- Deadens noise on the machine's side of an intake baffle in a generator enclosure.
- It lies on a flat, removable steel panel, 550 mm wide. Two airways, each 110 mm wide, pass through the panel, with their centres 110 mm to either side of its middle. Two more airways run along its outer edges. None may be narrowed.
- The panel covers an opening in a fixed sheet, 1,476 mm high, and is drawn out away from the machine. Whatever it carries on this face must come out through that opening.
- Measured from the panel's face, the alternator's bolt heads begin at 80 mm.
- Outside air of up to 40 °C passes at about 7 m/s, at times damp.
- No load but its own weight.
- Three strips of panel per set, so 2,400 a year.

The airways leave three upright lands on the panel: 550 less two times 110, shared by three, is 110 mm each. I cover each land over its full width with one strip, so all three pieces are alike and none reaches into the air.

The strip is acoustic foam, 25 mm thick. In fresh air of 40 °C foam is safe, and it is light enough to be held by glue alone. With 80 mm to the alternator's bolts, 55 mm stay free for the air to spread.

The length is 1,464 mm, 12 mm less than the opening behind the panel. With 6 mm free at each end, the foam doesn't catch on the fixed sheet when the panel is drawn out.

A plain rectangle is cut from sheet on the flatbed, with no tool to make for 2,400 pieces a year.

CAD program (build123d, mm):

```python
"""Service panel lining, drawn in place on the panel's middle land.

X runs from the set's intake end toward the machine, and the panel's face lies at x = 273. Y = 0 is the panel's middle.
Z is the height above the set's underside; the opening behind the panel runs from z = 374 to 1850.
"""

from build123d import *

RIGHT = (1, 0, 0)
REAR = (0, 1, 0)
UP = (0, 0, 1)
T = 2
LINING = 25
BEND_R = 3
NOTCH = T + BEND_R + 1
INTAKE_BAFFLE_X = 273
AIRWAY_W = 110
AIRWAY_PITCH = 220
AIRWAY_Z = (400, 1850)
SERVICE_Z = (374, AIRWAY_Z[1])


def polygon(*corners):
    """A closed outline; a third number at a corner rounds it."""
    with BuildSketch() as outline:
        Polygon(*[c[:2] for c in corners], align=None)
        for corner in corners:
            if corner[2:] and corner[2]:
                fillet(outline.vertices().sort_by_distance((*corner[:2], 0))[0], corner[2])
    return outline.sketch


def rect(u0, u1, v0, v1, radius=0):
    return polygon((u0, v0, radius), (u1, v0, radius), (u1, v1, radius), (u0, v1, radius))


def pierced(outline, *openings):
    with BuildSketch() as face:
        add(outline)
        for opening in openings:
            add(opening, mode=Mode.SUBTRACT)
    return face.sketch


def pair(offset, centre=0):
    return centre - offset, centre + offset


ACROSS = {"x": (Plane.YZ, RIGHT), "y": (Plane.XZ, REAR), "z": (Plane.XY, UP)}


def pad(axis, lo, hi, sketch, mode=Mode.ADD):
    plane, way = ACROSS[axis] if isinstance(axis, str) else (axis, axis.z_dir)
    extrude(sketch.moved(Pos(Vector(way) * min(lo, hi)) * plane.location), abs(hi - lo), dir=way, clean=len(sketch.faces()) < 12, mode=mode)


def lining(axis, face, way, outline, *openings):
    """Acoustic foam on a panel's face"""
    with BuildPart() as foam:
        pad(axis, face, face + way * LINING, pierced(outline, *openings))
    return foam.part


result = lining('x', INTAKE_BAFFLE_X, 1, rect(*pair((AIRWAY_PITCH - AIRWAY_W) / 2), SERVICE_Z[0] + NOTCH, SERVICE_Z[1] - NOTCH))
```
